Between a plug's front housing and its grip sits a coupling ring. It shows the 400 V colour, red, and lets the halves lock with a quarter turn. Unplugging loads it with 150 N. We need 200,000 a year.

x is from the plug's mouth, angles clockwise from the top, seen from the front, plug locked. The housing has a flange ending at x = 38.2, a 54.2 mm neck to x = 39.7, then a 49.4 mm spigot. Two lugs on it, at 110° to 160° and 290° to 340°, reach 54 mm across and lie at x = 42.2 to 45. A catch at the top reaches equally far. You carry on the flange's outline: eight sides, 64.6 mm across, and a tab that reaches 37.2 mm below the axis. The halves must join in one position only and stop at both ends of the turn.

An O-ring, 56 × 2 mm, has to seal against the flange. The grip, of PA6, begins at x = 42.2 and offers a bore of radius 29.2 mm, 5.2 deep, for a permanent, watertight joint. The joint takes the bore's first 1.2 mm, which arch up at the top to 30.7 mm above the axis, over the latch. A latch spring, 3 mm across, pushes forward on you 28.8 mm above the axis. The latch's slide, 11.6 mm wide, comes forward under the arch until you stop it at x = 42.2. Behind you, from x = 47.4, lies a sleeve 53.6 mm across, which must stay in the grip when the halves are apart.

Red PA6 carries the colour right through, and matches the grip's material so that the two can be welded. An ultrasonic shear joint with 0.3 mm of interference runs all round. Its area is about 2π × 29.2 × 1.2 = 220 mm², so 150 N gives 0.7 MPa.

The front face stands at x = 38.4, 0.2 mm behind the flange. With a groove 1.4 mm deep, the O-ring is squeezed from 2 to 1.6 mm, 20 percent. Eight nibs pinch the cord so that it stays in when the halves are apart.

The lugs bear on a land 2.3 mm thick. Two gaps let them through, and a third lets the catch through, which leaves one position for joining. Ramps, 0.6 mm deep at the gaps' edges, draw the lugs tight against the O-ring, and posts meet the lugs' ends after 90°. A small peg locates the latch spring. The ring moulds between two plates, parted at its front face.

CAD program (build123d, mm):

```python
"""Voltage ring."""

from math import radians, tan
from build123d import *

CUT, DRAFT, PLAY = Mode.SUBTRACT, 0.6, 0.2
REAR = (1, 0, 0)
TAB_R = 37.2
RING_X = 38.4
GRIP_X = 42.2
FLANGE = (32.3, 13.6, 30.5, 30.5, 13.6, 32.3)  # crown height, upper corner y z, side corner y z, half width
SEAT_R = 22.5
SPIGOT_R, SPIGOT_X, NECK_X, LUG_R, LUG_X = 24.7, 47.2, 39.7, 27, 45  # bayonet
SKIRT_R, WELD_L, WELD_BEAD = 29.2, 1.2, 0.3  # ultrasonic shear joint: radius, depth and interference
TURN = 90
LUGS = (110, 290)
LUG_ARC = 50
POST_ARC = 6
JOINT_SEAL, GROOVE_W, GROOVE_DEPTH = (56, 2), 2.7, 1.4  # O-ring bore and cord; it holds the lugs against the ring
SLIDE_Z = 28.8
SLIDE_W = 11.6
PIP_D = 1.6
LATCH_OUTER = 3


def across(x):
    return Plane.YZ.offset(x)


def lengthwise(y):
    return Plane.XZ.offset(-y)


def turned(profile, start=0, arc=360, mode=Mode.ADD, blend=0):
    """Revolves (x, radius) corners about the plug's axis."""
    with BuildSketch(Plane.XZ.rotated((start, 0, 0))) as section:
        Polygon(*profile, align=None)
        if blend:
            fillet(section.vertices(), blend)
    revolve(section.sketch, Axis.X, arc, mode=mode)


def band(x0, x1, r0, r1, start=0, arc=360, mode=Mode.ADD):
    turned([(x0, r0), (x1, r0), (x1, r1), (x0, r1)], start, arc, mode)


def rod(x0, x1, d, y=0, z=0, taper=0, mode=Mode.ADD):
    with BuildSketch(lengthwise(y)) as section, Locations((0, z)):
        Polygon((x0, 0), (x1, 0), (x1, d / 2 - (x1 - x0) * tan(radians(taper))), (x0, d / 2), align=None)
    revolve(section.sketch, Axis((0, y, z), REAR), mode=mode)


def outline(x, corners, mirrored=True):
    """A face across the axis from (y, z) corners, which are those of one side if it is mirrored."""
    corners = corners + [(-y, z) for y, z in reversed(corners) if mirrored]
    return Face(Wire.make_polygon([(x, y, z) for y, z in corners]))


def octagon(x, high, y1, z1, y2, z2, wide, *flank):
    """The plug's section of eight crowned facets; if a flank's corner is given, the sides stand in to it."""
    crown = (y2 - y1) ** 2 / 340
    y3, z3 = flank or (y2, z2)
    edges = []
    for s in (1, -1):
        edges += [Edge.make_three_point_arc((x, -y1, s * z1), (x, 0, s * high), (x, y1, s * z1)),
                  Edge.make_three_point_arc((x, s * y3, z3), (x, s * wide, 0), (x, s * y3, -z3))]
        for t in (1, -1):
            edges.append(Edge.make_three_point_arc((x, s * y1, t * z1), (x, s * ((y1 + y2) / 2 + crown), t * ((z1 + z2) / 2 + crown)), (x, s * y2, t * z2)))
            if flank:
                edges.append(Edge.make_line((x, s * y2, t * z2), (x, s * y3, t * z3)))
    return Face(Wire(edges))


def tab(x):
    return outline(x, [(7.5, -31), (4.6, -TAB_R)])


def weld_step(bead):
    """The seam between ring and grip, which runs all round and arches over the latch"""
    with BuildPart() as part:
        with BuildSketch(across(GRIP_X)):
            Circle(SKIRT_R + bead)
            with Locations((0, SLIDE_Z - 2)):
                SlotCenterToCenter(8.4, 2 * (3.9 + bead))
        extrude(amount=WELD_L)
    return part.part


seal_r, bore_r, gap_r, weld_x = JOINT_SEAL[0] / 2 + 0.4, SPIGOT_R + 0.3, LUG_R + 0.3, GRIP_X + WELD_L
with BuildPart() as part:
    extrude(octagon(RING_X, *FLANGE), GRIP_X - RING_X, dir=REAR, taper=DRAFT)
    loft([tab(RING_X), tab(RING_X + 1.5), outline(GRIP_X, [(7.4, -31), (6.5, -32.8)])], ruled=True)
    add(weld_step(WELD_BEAD))  # the bead melts as the ring sinks into the grip
    band(GRIP_X, weld_x, 0, gap_r, mode=CUT)
    extrude(outline(GRIP_X, [(SLIDE_W / 2 + PLAY, z) for z in (SEAT_R, SLIDE_Z + PLAY)]), WELD_L, dir=REAR, mode=CUT)  # room for the slide's nose
    turned([(weld_x, gap_r), (weld_x, SKIRT_R - 0.1), (SPIGOT_X, SKIRT_R - 0.2), (SPIGOT_X, gap_r + 0.1)], 20 - POST_ARC, 320 + 2 * POST_ARC)  # pilot skirt
    turned([(RING_X, 0), (RING_X, gap_r), (NECK_X + PLAY, gap_r), (NECK_X + PLAY, bore_r - 0.1), (GRIP_X, bore_r), (GRIP_X, 0)], mode=CUT)
    with BuildSketch(across(RING_X)):  # the O-ring's groove, with nibs that pinch its cord
        Circle(seal_r + GROOVE_W)
        Circle(seal_r, mode=CUT)
        with PolarLocations(seal_r + GROOVE_W, 8):
            Circle(0.9, mode=CUT)
    extrude(amount=GROOVE_DEPTH, mode=CUT)
    gap = [(RING_X, SEAT_R), (RING_X, gap_r - 0.1), (GRIP_X, gap_r), (GRIP_X, SEAT_R)]
    turned(gap, -5 - TURN, 21, CUT)  # passes the catch, so the grip fits one way only
    for start in LUGS:
        turned(gap, start - TURN, LUG_ARC + 1.5, CUT)
        with BuildSketch(Plane.XY.rotated((start - TURN + LUG_ARC + 5, 0, 0)).offset(SEAT_R)):  # ramp that draws the seal tight
            Polygon((GRIP_X, -3), (GRIP_X, 3), (GRIP_X - 0.8, 3), align=None)
        extrude(amount=LUG_R + 0.1 - SEAT_R, mode=CUT)
        band(GRIP_X, SPIGOT_X, bore_r, gap_r + 0.5, start - TURN - POST_ARC, POST_ARC)  # open stop, which also keeps the sleeve in
        band(GRIP_X, LUG_X - 0.3, bore_r, gap_r + 0.5, start + LUG_ARC, POST_ARC)  # closed stop
    rod(GRIP_X, weld_x, LATCH_OUTER, z=SLIDE_Z)  # seats the slide spring
    rod(weld_x, weld_x + 2, PIP_D, z=SLIDE_Z)

result = part.part
```
